This cover closes one end of a twin-piston rotary actuator, carries its angle stops and turns the air into the bores. 6,000 a year, indoors. Datum: centre of the joint face, y across, h up.

- Body end: 78 × 37 mm, with 25 mm bores at (±20, 0). O-rings seated in the body seal the joint.
- Three M6 × 20 socket screws at (0, 13) and (±33, −13), 10 mm into the body, heads not standing out.
- 3 mm air passages arrive at (±31.5, 13). Each must feed the bore beside it.
- An M10 × 1 stop screw on each bore axis: 982 N at rest, about 3.1 kN in a hard stop.
- A 14 × 2 mm seal ring lies under each lock nut and must stand 0.1 mm proud.
- Pistons come within 3.0 mm of the joint plane.
- Two switch grooves run along each long side of the body, their 3.5 mm mouths at h = ±6.5.
- Air 1.0 MPa, proof 1.5 MPa.

Flat 6061-T6 bar already has nearly the right section, so the cover is milled from it and anodised. At 16 mm thick, with 6 mm notches for the screw heads, it leaves the required 10 mm under each head. The stop screws get about 16 mm of thread, counting the 2 mm spigots. These spigots are 24.9 mm in diameter, locate the cover in both bores and stay 1 mm clear of the pistons.

The air drilling enters from the underside and leans 10°. A vertical one below the passage would cut into the lower screw hole, and its outlet would break the spigot's rim. Leaning it brings the 2.5 mm outlet to 9.2 mm from the bore axis, inside the spigot. A pressed 4 mm ball closes each drilling.

The seal ring's seat is 1.9 mm deep, so the nut lands on the ring, not on the cover. Each long side has a recess 2.5 mm deep, which leaves the mouths of the switch grooves open.

The part in build123d (millimetres):

```python
"""Adjuster cover. Two spigots locate it in the bores; it carries the stops and turns the air into the bores.

Here x runs across and y up (the brief's y and h); z points away from the body."""

from math import cos, radians, sin, tan
from build123d import *

SIDES = (-1, 1)
UP = (Align.CENTER, Align.CENTER, Align.MIN)
DOWN = (Align.CENTER, Align.CENTER, Align.MAX)
WIDTH = 78
HEIGHT = 37
COVER_T = 16
MID = HEIGHT / 2
CORNER_R = 0.4
BORE_Y = 20
BORE_D = 25  # H7 over the coat
BORES = [(side * BORE_Y, 0) for side in SIDES]
SPIGOT_D = BORE_D - 0.1  # pilots in the bores
RECESS_H, RECESS_DEPTH = 16.5, 2.5
M10_FINE = (10, 1)
CARBIDE_POINT = 140
JIG_POINT = 118
TAP_CHAMFER = 0.2
SCREW_EDGE, SCREW_Y = 5.5, 33
TOP_SCREW = (0, MID - SCREW_EDGE)
SCREWS = [TOP_SCREW, *[(side * SCREW_Y, SCREW_EDGE - MID) for side in SIDES]]
NOTCH_W, NOTCH_DEPTH = 10.5, 6
SCREW_HOLE = 6.4
PASSAGE_Y, PASSAGE_H = 31.5, 13
PASSAGES = [(side * PASSAGE_Y, PASSAGE_H) for side in SIDES]
PASSAGE_D = 3  # as in the body
FEED_D = 2.5
CROSS_Z, CROSS_TILT, CROSS_OVERRUN = 4.5, 10, 1
CROSS_MOUTH_Y = PASSAGE_Y - (PASSAGE_H + MID) * tan(radians(CROSS_TILT))
CROSS_DEPTH = (PASSAGE_H + MID) / cos(radians(CROSS_TILT)) + CROSS_OVERRUN
FAR_FEEDS = [(side * (PASSAGE_Y - PASSAGE_H * tan(radians(CROSS_TILT))), 0) for side in SIDES]
BALL_SEAT_D = 3.95
BALL_SEAT_DEPTH = 5
COVER_SPIGOT_H, SPIGOT_CHAMFER = 2, 0.5
BONDED_SEAT_D = 14.1
BONDED_SEAT_DEPTH = 1.9


def half_section(*points):
    """A closed outline of (radius, height) points, ready to revolve about Z."""
    with BuildSketch(Plane.XZ) as section:
        Polygon(*points, align=None)
    return section.sketch


def drill_point(d, point=CARBIDE_POINT):
    return d / 2 * tan(radians(90 - point / 2))


def drilled_hole(d, depth, point=CARBIDE_POINT):
    """The room of a blind drilled hole, from z = 0 down."""
    with BuildPart() as hole:
        revolve(half_section((0, 0), (d / 2, 0), (d / 2, -depth), (0, -depth - drill_point(d, point))), Axis.Z)
    return hole.part


def cover_blank():
    """The plain cover: joint face on z = 0, three screw holes, their heads in open notches."""
    with BuildPart() as blank:
        with BuildSketch():
            RectangleRounded(WIDTH, HEIGHT, CORNER_R)
            with Locations(*SCREWS):
                Circle(SCREW_HOLE / 2, mode=Mode.SUBTRACT)
        extrude(amount=COVER_T)
        with BuildSketch(Plane.XY.offset(COVER_T)):
            with Locations(*[(y, MID if h > 0 else -MID) for y, h in SCREWS]):
                SlotCenterToCenter(2 * SCREW_EDGE, NOTCH_W, rotation=90)
        extrude(amount=-NOTCH_DEPTH, mode=Mode.SUBTRACT)
    return blank.part


def cross_drilling(side):
    """Mouth of a cross-drilling in the adjuster cover's underside; z points out of the hole."""
    tilt = radians(CROSS_TILT)
    return Plane((side * CROSS_MOUTH_Y, -MID, CROSS_Z), x_dir=(0, 0, 1), z_dir=(-side * sin(tilt), -cos(tilt), 0))


with BuildPart() as cover:
    add(cover_blank())
    with GridLocations(WIDTH, 0, 2, 1):
        Box(2 * RECESS_DEPTH, RECESS_H, COVER_T, align=UP, mode=Mode.SUBTRACT)
    with Locations(*BORES):
        Cylinder(SPIGOT_D / 2, COVER_SPIGOT_H, align=DOWN)
    chamfer(cover.edges().group_by(Axis.Z)[0], SPIGOT_CHAMFER)
    with Locations(*[(y, h, COVER_T) for y, h in BORES]):
        CounterBoreHole(M10_FINE[0] / 2, BONDED_SEAT_D / 2, BONDED_SEAT_DEPTH, COVER_T + COVER_SPIGOT_H)
        with Locations((0, 0, -BONDED_SEAT_DEPTH)):
            Cone(M10_FINE[0] / 2, M10_FINE[0] / 2 + TAP_CHAMFER, TAP_CHAMFER, align=DOWN, mode=Mode.SUBTRACT)
    # Air comes in from the body's passage, down the cross-drilling and out through the spigot
    with Locations(*[Location((y, h, 0), (180, 0, 0)) for y, h in PASSAGES]):
        add(drilled_hole(PASSAGE_D, CROSS_Z + CROSS_OVERRUN), mode=Mode.SUBTRACT)
    with Locations(*[Location((y, h, -COVER_SPIGOT_H), (180, 0, 0)) for y, h in FAR_FEEDS]):
        add(drilled_hole(FEED_D, COVER_SPIGOT_H + CROSS_Z), mode=Mode.SUBTRACT)
    with Locations(*[cross_drilling(side).offset(1) for side in SIDES]):
        add(drilled_hole(PASSAGE_D, CROSS_DEPTH + 1, JIG_POINT), mode=Mode.SUBTRACT)
        add(drilled_hole(BALL_SEAT_D, BALL_SEAT_DEPTH + 1, JIG_POINT), mode=Mode.SUBTRACT)

result = cover.part
```
